Body section of a servo that works a model helicopter's tail; 10,000 a year, dust and vibration. Sizes in mm, heights from the servo's underside, x from its middle.

- Meets covers at 3.2 and 16.6; upper cover inside 33.6×13.2. Body within 36.3×15.7.
- Four 1.7 screws, 31.8×11.2 apart, pass through.
- Motor 12×13, x −7.9, top 16.2, nose 4.2×0.8; 3.5 pinion up to 19.1.
- Fixed 1.5 pins: x −1.6, gear resting at 18.8; x −8.2, gear at 21.9. Their wheels, 10.2 and 10.5 across, hollowed 3.6, start at 17.6 and 20.3.
- Bearing bore 5, x 6.8, 20.2 to 22.2, 60 N sideways.
- Sensor beneath: 9.6 square, top 16.2, collar 3.2, 1.7×5 screw at x 13.6 through a lug whose top is at 12.6.
- Board below 3.2, edge notches at x 10, cut in to y ±5.4, sets the motor's angle.
- Lead seal 5.3×3.1, squeezed into a 5.0×2.8 notch, +x end, height 3.8.
- Frame screws 3 mm, 43.8 apart, 10 to 13 high.

So many seats in one piece, 10,000 times a year, call for injection moulding, and glass-filled nylon keeps the gear pins stiffly placed. The mould parts at the upper joint, and steps down 1.2 mm at the side tabs' bevelled corners. Slides core the side tabs' 3.5 × 7.2 mm slots, which are long enough for the varying screw heights.

A 1.1 mm deck separates motor and gears. The motor hangs under it in a drafted pocket, with a glue gap of 0.07 mm at the top that widens to about 0.12 mm lower down. Its pinion pokes up into a hood, and the hood's roof carries the second pin, which stands only 0.3 mm from the motor's axis. Both pins are pressed into blind holes, 2.0 and 1.85 mm deep.

The bearing grips eight crush ribs on a post. The post is hollow, so the sensor's collar and shaft can enter from below. At its foot, 60 N × 3.9 mm over a section modulus of 16 mm³ gives 15 MPa, which is low for this nylon. Two 0.8 mm pegs enter the board's notches and clock the motor.

The part in CadQuery (millimetres):

```python
"""Middle case."""

import cadquery as cq
from math import radians, tan

CASE_L = 35.8
CASE_W = 15.2
CORNER_R = 0.8
DRAFT = 0.5
UPPER_JOINT = 16.6
LOWER_JOINT = 3.2
TAB_SPAN, TAB_T, TAB_Z, TAB_CORNER = 50.2, 1.8, 6.2, 1.2
TAB_R, TAB_GUSSET_L, TAB_GUSSET_H = 1.5, 4.0, 1.8
SLOT_PITCH, SLOT_Z, SLOT_W, SLOT_H, SLOT_R = 43.8, 11.5, 3.5, 7.2, 1.5
OUTPUT_X = 6.8
WALL, LEAD_IN, SLIP, INSIDE_R = 1.1, 0.3, 0.05, 0.4
CRUSH, CRUSH_R = 0.1, 0.3  # crush ribs: their interference, which is also the play between them, and their radius
POST_RIBS = 8
GEAR_ROOM = (33.6, 13.2)
MOTOR_ROOM = (33.2, 12.6)
SCREW_PITCH, SCREW_BOSS_R = (31.8, 11.2), 1.8
SCREW_CLEAR_D = 1.85
SCREW_PILOT_D = 1.52
DECK_UNDER, DECK_TOP = 16.2, 17.3
HAUNCH = 0.9  # under the deck's edge, which joins the walls below the top cover's rebate
RIM_TOP = 19.0  # the rim enters the top cover about 1 mm before the pins reach their bushes
LIP_T, LIP_H, SIDE_LIP_L, END_LIP_L = 0.4, 0.5, 26.0, 5.0
RIB_T, RIB_L, RIB_X = 1.1, 2.0, 10.0
PEG_D, PEG_L, PEG_Y = 0.8, 1.2, 5.9
CRADLE_Z, CRADLE_CHEEK_L, GLUE_GAP = 10.0, 8.8, 0.07
HOOD_D, CHAMBER_D, CHAMBER_TOP, HOOD_TOP = 6.0, 4.1, 19.35, 20.05
PIN_BOSS_D, CENTRE_BOSS_TOP, OUTER_BOSS_TOP = 3.1, 18.8, 21.9
POST_BORE, POST_FOOT_D, POST_TOP = 3.35, 5.6, 22.3


def centres(module, pinion, wheel):
    return module * (pinion + wheel) / 2


# gear pairs: module, pinion teeth, wheel teeth
MOTOR_MESH = (0.3, 9, 33)
MIDDLE_MESH = (0.3, 12, 32)
OUTPUT_MESH = (0.4, 12, 30)
WHEEL_1_SHIFT = -0.45
WHEEL_1_TIP_D = MOTOR_MESH[0] * (MOTOR_MESH[2] + 2 + 2 * WHEEL_1_SHIFT)
CENTRE_X = OUTPUT_X - centres(*OUTPUT_MESH)
OUTER_X = CENTRE_X - centres(*MIDDLE_MESH)
MOTOR_X = CENTRE_X - centres(*MOTOR_MESH)
PIN_D = 1.5  # h6; a snug fit in the bushes
GEAR_GAP = 0.2
CENTRE_PIN_Z = 16.8
PIN_PRESS = 0.015
BREAK, CHAMFER, FLARE = 0.1, 0.15, 30  # broken edges, the ends of small shafts, and the angle of a small bore's lead-in
LOWER_BEARING, LOWER_BEARING_Z = (5.0, 8.0, 2.0), 20.2  # MR85: bore, outside, width
MOTOR_D = 12.0
MOTOR_NOSE_D = 4.2
MOTOR_NOSE_H = 0.8
POT_W = 9.6
POT_H = 4.2
POT_LUG_T = 0.6
POT_Z = DECK_UNDER - POT_H
POT_SCREW_X, POT_SCREW_L = 13.6, 5.0
LEAD_Z = LOWER_JOINT + 0.6
LEAD_NOTCH = (5.0, 2.8)
SLOPE = tan(radians(DRAFT))
TRAY_ROOM = tuple(size + 2 * (DECK_UNDER - LOWER_JOINT) * SLOPE for size in MOTOR_ROOM)
SCREW_PLACES = [(sx * SCREW_PITCH[0] / 2, sy * SCREW_PITCH[1] / 2) for sx in (-1, 1) for sy in (-1, 1)]


def turned(points):
    """A round piece about the Z axis, from the (radius, height) corners of its half section."""
    return cq.Workplane("XZ").polyline(points).close().revolve(360, (0, 0, 0), (0, 1, 0))


def cone(base_r, top_r, height, x, z, y=0):
    """An upright cone standing on z."""
    return cq.Solid.makeCone(base_r, top_r, height, cq.Vector(x, y, z))


def cylinder(r, x, z0, z1):
    return cq.Workplane("XY", origin=(x, 0, z0)).circle(r).extrude(z1 - z0)


def seat(d, mouth, floor):
    """A blind seat, open upwards, with a lead-in at its mouth."""
    r = d / 2
    mouth_r = r + LEAD_IN * tan(radians(FLARE))
    return turned([(0, mouth), (mouth_r, mouth), (r, mouth - LEAD_IN), (r, floor), (0, floor)])


def drafted_block(length, width, top, bottom, x=0, y=0, draft=DRAFT):
    """A block of this size at its top, narrowing downwards with its draft."""
    inset = (top - bottom) * tan(radians(draft))
    return (
        cq.Workplane("XY", origin=(x, y, bottom))
        .rect(length - 2 * inset, width - 2 * inset)
        .workplane(offset=top - bottom)
        .rect(length, width)
        .loft()
    )


def rounded_rect(length, width, radius):
    return cq.Sketch().rect(length, width).vertices().fillet(radius)


def room_outline(size, z, inset=0.0):
    """The inside of a case part at height z, with a screw boss in each corner."""
    reach = 2.0
    radius = SCREW_BOSS_R + inset
    corner = rounded_rect(reach + 2 * radius, reach + 2 * radius, radius)
    return (
        cq.Sketch()
        .rect(size[0] - 2 * inset, size[1] - 2 * inset)
        .rarray(SCREW_PITCH[0] + reach, SCREW_PITCH[1] + reach, 2, 2)
        .each(lambda loc: corner.moved(loc), mode="s")
        .reset()
        .vertices(">X or <X or >Y or <Y")
        .fillet(INSIDE_R)
        .moved(cq.Location((0, 0, z)))
    )


def drafted_room(size, z0, z1, inset=0.0, draft=DRAFT):
    """That inside from z0 up to z1, narrowing with its draft."""
    return (
        cq.Workplane("XY")
        .placeSketch(room_outline(size, z0, inset), room_outline(size, z1, inset + (z1 - z0) * tan(radians(draft))))
        .loft(ruled=True)
    )


depth = UPPER_JOINT - LOWER_JOINT
shrink = depth * SLOPE
case = (
    cq.Workplane("XY")
    .placeSketch(
        rounded_rect(CASE_L - 2 * shrink, CASE_W - 2 * shrink, CORNER_R - shrink).moved(cq.Location((0, 0, LOWER_JOINT))),
        rounded_rect(CASE_L, CASE_W, CORNER_R).moved(cq.Location((0, 0, UPPER_JOINT))),
    )
    .loft()
)

# four slotted side tabs, flush with the broad faces, each with a gusset below
root, tip = CASE_L / 2 - WALL, TAB_SPAN / 2
tab = (
    cq.Workplane("XZ", origin=(0, CASE_W, 0))
    .polyline([
        (root, UPPER_JOINT), (tip - TAB_CORNER, UPPER_JOINT), (tip, UPPER_JOINT - TAB_CORNER),
        (tip - (UPPER_JOINT - TAB_CORNER - TAB_Z) * SLOPE, TAB_Z), (root + TAB_GUSSET_L, TAB_Z), (root, TAB_Z - TAB_GUSSET_H),
    ])
    .close()
    .extrude(2 * CASE_W)
    .edges("|Y")
    .filter(lambda e: abs(e.Center().z - TAB_Z) < 0.01)
    .fillet(TAB_R)
    .mirror("YZ", union=True)
)
for side in (-1, 1):
    slab = drafted_block(TAB_SPAN + TAB_T, TAB_T, UPPER_JOINT, LOWER_JOINT, y=side * (CASE_W - TAB_T) / 2)
    case = case.union(slab.intersect(tab))
tab_slots = (
    cq.Workplane("XZ", origin=(0, CASE_W, 0))
    .pushPoints([(-SLOT_PITCH / 2, SLOT_Z), (SLOT_PITCH / 2, SLOT_Z)])
    .rect(SLOT_W, SLOT_H)
    .extrude(2 * CASE_W)
    .edges("|Y")
    .fillet(SLOT_R)
)
case = case.cut(tab_slots)

# gear deck, with the rim that guides and locates the top cover
neck = SLIP + (RIM_TOP - LEAD_IN - UPPER_JOINT) * SLOPE
rim = (
    cq.Workplane("XY")
    .placeSketch(
        room_outline(GEAR_ROOM, UPPER_JOINT, SLIP),
        room_outline(GEAR_ROOM, RIM_TOP - LEAD_IN, neck),
        room_outline(GEAR_ROOM, RIM_TOP, neck + LEAD_IN),
    )
    .loft(ruled=True)
)
case = case.union(rim).cut(drafted_room(GEAR_ROOM, DECK_TOP, RIM_TOP, WALL, draft=-DRAFT))

# motor room, less the deck's haunch, the motor's cradle, the sensor's screw boss and two ribs that guide the sensor and back the board
haunch = drafted_block(*(size - 2 * HAUNCH for size in MOTOR_ROOM), DECK_UNDER, LOWER_JOINT, draft=-45)
room = drafted_room(TRAY_ROOM, LOWER_JOINT, DECK_UNDER).intersect(haunch)
for x, y in SCREW_PLACES:
    room = room.cut(cone(SCREW_BOSS_R, SCREW_BOSS_R + HAUNCH, HAUNCH, x, DECK_UNDER - HAUNCH, y))
cradle_r, cradle_h = MOTOR_D / 2 + WALL, DECK_UNDER - CRADLE_Z
room = room.cut(cone(cradle_r - cradle_h * SLOPE, cradle_r, cradle_h, MOTOR_X, CRADLE_Z))
room = room.cut(drafted_block(CRADLE_CHEEK_L, MOTOR_D + 2 * WALL, DECK_UNDER, CRADLE_Z, x=MOTOR_X))
for side in (-1, 1):
    room = room.cut(drafted_block(RIB_T, RIB_L, DECK_UNDER, LOWER_JOINT, x=RIB_X, y=side * (POT_W + 2 * SLIP + RIB_L) / 2))
lug_top = POT_Z + POT_LUG_T
room = room.cut(cone(SCREW_BOSS_R - (DECK_UNDER - lug_top) * SLOPE, SCREW_BOSS_R, DECK_UNDER - lug_top, POT_SCREW_X, lug_top))
room = room.cut(drafted_block(CASE_L / 2 - POT_SCREW_X, RIB_T, DECK_UNDER, lug_top, x=(CASE_L / 2 + POT_SCREW_X) / 2))
case = case.cut(room)

pocket = MOTOR_D / 2 + GLUE_GAP
case = case.cut(cone(pocket + cradle_h * SLOPE, pocket, cradle_h, MOTOR_X, CRADLE_Z))
case = case.cut(cone(pocket + LEAD_IN, pocket, 2 * LEAD_IN, MOTOR_X, CRADLE_Z))

# hood over the motor pinion, cut back to let gear 1 down, with the outer pin's boss on it
hood_h = HOOD_TOP - DECK_TOP
sweep_r = (WHEEL_1_TIP_D + GEAR_GAP) / 2 + SLIP
hood = (
    cq.Workplane(obj=cone(HOOD_D / 2, HOOD_D / 2 - hood_h * tan(radians(2)), hood_h, MOTOR_X, DECK_TOP))
    .union(cylinder(PIN_BOSS_D / 2, OUTER_X, HOOD_TOP, OUTER_BOSS_TOP))
    .cut(cone(sweep_r, sweep_r + (OUTER_BOSS_TOP - DECK_TOP) * SLOPE, OUTER_BOSS_TOP - DECK_TOP, CENTRE_X, DECK_TOP))
)
case = case.union(hood)

# the motor's nose seat and, above it, the room of its pinion under the hood
nose_top = DECK_UNDER + MOTOR_NOSE_H + BREAK
case = case.cut(cylinder((MOTOR_NOSE_D + SLIP) / 2, MOTOR_X, DECK_UNDER, nose_top))
case = case.cut(cone(CHAMBER_D / 2, CHAMBER_D / 2 - 0.13, CHAMBER_TOP - nose_top, MOTOR_X, nose_top))
case = case.union(cylinder(PIN_BOSS_D / 2, CENTRE_X, DECK_TOP, CENTRE_BOSS_TOP))

# blind holes into which the gear pins are pressed
for x, mouth, floor in ((CENTRE_X, CENTRE_BOSS_TOP, CENTRE_PIN_Z), (OUTER_X, OUTER_BOSS_TOP, HOOD_TOP)):
    case = case.cut(seat(PIN_D - PIN_PRESS, mouth, floor).translate((x, 0, 0)))

# hollow post: the lower bearing on its crush ribs outside, the sensor's collar and shaft inside
journal, hole = LOWER_BEARING[0] / 2, POST_BORE / 2
crush_ribs = (
    cq.Workplane("XY", origin=(0, 0, LOWER_BEARING_Z))
    .polarArray(journal + CRUSH / 2 - CRUSH_R, 0, 360, POST_RIBS)
    .circle(CRUSH_R)
    .extrude(POST_TOP - LOWER_BEARING_Z)
)
post = (
    cylinder(journal - CRUSH / 2, 0, LOWER_BEARING_Z, POST_TOP)
    .union(crush_ribs)
    .cut(turned([(journal - LEAD_IN, POST_TOP), (journal + CRUSH, POST_TOP), (journal + CRUSH, POST_TOP - LEAD_IN - CRUSH)]))
    .union(turned([(0, DECK_TOP), (POST_FOOT_D / 2 + SLIP, DECK_TOP), (POST_FOOT_D / 2, LOWER_BEARING_Z), (0, LOWER_BEARING_Z)]))
)
case = case.union(post.translate((OUTPUT_X, 0, 0)))
case = case.cut(cone(hole, hole - 2 * (POST_TOP - DECK_UNDER) * SLOPE, POST_TOP - DECK_UNDER, OUTPUT_X, DECK_UNDER))
case = case.cut(cone(hole + CHAMFER, hole - CHAMFER, 2 * CHAMFER, OUTPUT_X, DECK_UNDER))

# screw holes, rebates for the bottom cover's lips and the lead's notch
for x, y in SCREW_PLACES:
    case = case.cut(cone(SCREW_CLEAR_D / 2 + depth * SLOPE, SCREW_CLEAR_D / 2, depth, x, LOWER_JOINT, y))
case = case.cut(cone(SCREW_PILOT_D / 2, SCREW_PILOT_D / 2 - POT_SCREW_L * SLOPE, POT_SCREW_L, POT_SCREW_X, lug_top))
case = case.cut(cone(SCREW_CLEAR_D / 2, SCREW_PILOT_D / 2 - SLIP, LEAD_IN, POT_SCREW_X, lug_top))
lip_y = (TRAY_ROOM[1] + LIP_T) / 2
side_rebates = (
    cq.Workplane("XY", origin=(0, 0, LOWER_JOINT))
    .pushPoints([(0, -lip_y), (0, lip_y)])
    .rect(SIDE_LIP_L + 2 * SLIP, LIP_T + 2 * SLIP)
    .extrude(LIP_H + BREAK)
)
end_rebate = (
    cq.Workplane("XY", origin=(-(TRAY_ROOM[0] + LIP_T) / 2, 0, LOWER_JOINT))
    .rect(LIP_T + 2 * SLIP, END_LIP_L + 2 * SLIP)
    .extrude(LIP_H + BREAK)
)
lead_notch = (
    cq.Workplane("YZ", origin=(MOTOR_ROOM[0] / 2 - 0.5, 0, LEAD_Z))
    .rect(*LEAD_NOTCH)
    .extrude(2 * WALL)
    .edges("|X")
    .fillet(0.5)
)
case = case.cut(side_rebates).cut(end_rebate).cut(lead_notch)

# a peg under each rib clocks the board, and with it the motor
peg = turned([(0, 0), (PEG_D / 2, 0), (PEG_D / 2, LEAD_IN - PEG_L), (PEG_D / 2 - CHAMFER, -PEG_L), (0, -PEG_L)])
for y in (-PEG_Y, PEG_Y):
    case = case.union(peg.translate((RIB_X, y, LOWER_JOINT)))

result = case
```
